The rear bearing of a servo motor must slide lengthwise as the motor warms, inside an aluminium casting whose hub is 64 mm outside. This ring is its seat. From the ring's front face, the bearing, 52 mm outside and 15 wide, sits at 2 to 17 mm; it arrives from the front, already on the shaft. A wave spring behind it pushes it forward with 100 to 160 N and needs the room from 17 to 20.5 mm. There a cap's spigot begins, 51.97 mm across, which must be centred by the same bore. The cap's seat on the casting is at 25.5 mm. Radial load is 335 N and the temperature runs up to 110 °C. Yearly quantity: 8,000.

The bearing must stay free to slide but not rattle, hot or cold. In bare aluminium the clearance would grow by 11e-6 x 52 x 90 = 0.05 mm, and the sliding ring would wear the soft wall. A ring of S355 expands with the bearing.

It is turned from tube, cast into the housing with 0.5 mm of stock a side, and bored there together with the cap's seat, so bearing and cap share one axis.

The bore is plain from end to end, 52.02 mm, with no lip, because the bearing passes in from the front and must slide freely under the spring. A 1 mm chamfer leads it in. At 24 mm long, the ring holds the bearing and the spring and, short of its 0.5 mm rear chamfer, still guides almost 3 mm of the cap's spigot.

The wall is 2.5 mm. An outer groove, 4 mm wide and 0.8 deep, fills with aluminium and locks the ring lengthwise.

The part in CadQuery (millimetres):

```python
"""Rear bearing ring."""

import cadquery as cq

LEAD_IN = 0.5
REAR_BEARING = (25, 52, 15)
REAR_RING_D = 57
REAR_RING_L = 24
KEYING_W, KEYING_DEPTH = 4, 0.8  # the groove that locks a ring in its casting
REAR_SEAT_D = REAR_BEARING[1] + 0.02

REAR_KEYING_Z = 9


def ring_outside(d, length, keying_z):
    """The outside of a bearing ring, front to rear."""
    r, root = d / 2, d / 2 - KEYING_DEPTH
    return [(r, 0), (r, keying_z), (root, keying_z), (root, keying_z + KEYING_W), (r, keying_z + KEYING_W), (r, length)]


def rear_ring_bore():
    """A sliding seat, rear to front; the bearing comes in from the front."""
    r = REAR_SEAT_D / 2
    return [(r + LEAD_IN, REAR_RING_L), (r, REAR_RING_L - LEAD_IN), (r, 1), (r + 1, 0)]


bore = rear_ring_bore()

sleeve = (
    cq.Workplane("XZ")
    .polyline([*ring_outside(REAR_RING_D, REAR_RING_L, REAR_KEYING_Z), *bore])
    .close()
    .revolve(360, (0, 0, 0), (0, 1, 0))
)

result = sleeve
```
